Between a toy quadcopter's rotor shaft and its propeller sits this mount. Heights are from its lower end, which rests on a 4 mm bush when the rotor stands still.

- Shaft from below: steel, knurled, 1.75 to 1.80 mm across, 4.5 mm long.
- The shell's hole round it is 4.8 mm across.
- The propeller's hub stands at 10 mm. Its socket is 3.5 mm round with flats 2.9 mm apart, 7 mm deep.
- An M1.6 × 5 screw holds the propeller. Its head bears at 18 mm.
- 9 mN m, 0.5 N of lift, 5,000 rpm.
- Users change propellers often; the joint to the shaft must not suffer.
- Low weight. 400,000 a year.

Two joints meet here: one that stays for good and one that is undone often. The lower end is pressed on the shaft's knurl, in a 1.7 mm bore 4.5 mm deep with a small lead-in. The upper end is a 3.4 mm spigot with flats 2.8 mm apart, so the flats turn the propeller and the screw only holds it down.

The body is 4.2 mm across. That covers the bush's face and leaves 0.3 mm to the shell. Its step at 10 mm carries the hub.

The spigot is 7 mm high, so 4 mm of the screw is in metal. The thread is 4.8 mm deep, and the screw never bottoms. Solid metal separates the two bores.

Aluminium 5052 is light, heads cold and takes a thread that outlasts one in plastic. Heading forms the flats and the lower hollow in one go; only the screw's hole is drilled and tapped.

The model, in FreeCAD:

```python
"""Sleeve."""

import math
import FreeCAD as App
import Part
from FreeCAD import Vector

DRAFT = 1
KNURL_HOLE_D = 1.7
TOP_KNURL_L = 4.5
SLEEVE_LEAD = 0.2
SLEEVE_Z, SLEEVE_D, HUB_Z = 84.5, 4.2, 94.5
DRIVE_D, DRIVE_FLATS, DRIVE_H = 3.4, 2.8, 7
HUB_SCREW_D = 1.6
HUB_TAP_DEPTH = 4.8
HUB_DRILL_D = 1.25
HUB_DRILL_DEPTH = 5.6


def tan(degrees):
    return math.tan(math.radians(degrees))


def post(x, y, z0, z1, d, draft=DRAFT):
    """A round post or hole of diameter d at z0, which widens toward z1 by its draft."""
    base, axis = Vector(x, y, z0), Vector(0, 0, z1 - z0)
    high = abs(z1 - z0)
    if draft:
        return Part.makeCone(d / 2, d / 2 + high * tan(draft), high, base, axis)
    return Part.makeCylinder(d / 2, high, base, axis)


def drive_spigot(more, z0, z1):
    """Round with two flats."""
    r = (DRIVE_D + more) / 2
    y = (DRIVE_FLATS + more) / 2
    x = math.sqrt(r**2 - y**2)
    a, b, c, d = Vector(x, -y, z0), Vector(x, y, z0), Vector(-x, y, z0), Vector(-x, -y, z0)
    profile = Part.Wire([
        Part.Arc(a, Vector(r, 0, z0), b).toShape(),
        Part.LineSegment(b, c).toShape(),
        Part.Arc(c, Vector(-r, 0, z0), d).toShape(),
        Part.LineSegment(d, a).toShape(),
    ])
    return Part.Face(profile).extrude(Vector(0, 0, z1 - z0))


high = HUB_Z - SLEEVE_Z
sleeve = Part.makeCylinder(SLEEVE_D / 2, high)
sleeve = sleeve.fuse(drive_spigot(0, high, high + DRIVE_H)).removeSplitter()
sleeve = sleeve.cut(post(0, 0, 0, TOP_KNURL_L, KNURL_HOLE_D, 0))
sleeve = sleeve.cut(post(0, 0, SLEEVE_LEAD, 0, KNURL_HOLE_D, 45))
sleeve = sleeve.cut(post(0, 0, high + DRIVE_H, high + DRIVE_H - HUB_TAP_DEPTH, HUB_SCREW_D, 0))  # M1.6
sleeve = sleeve.cut(post(0, 0, high + DRIVE_H, high + DRIVE_H - HUB_DRILL_DEPTH, HUB_DRILL_D, 0))

result = sleeve.removeSplitter()
Part.show(result)
```
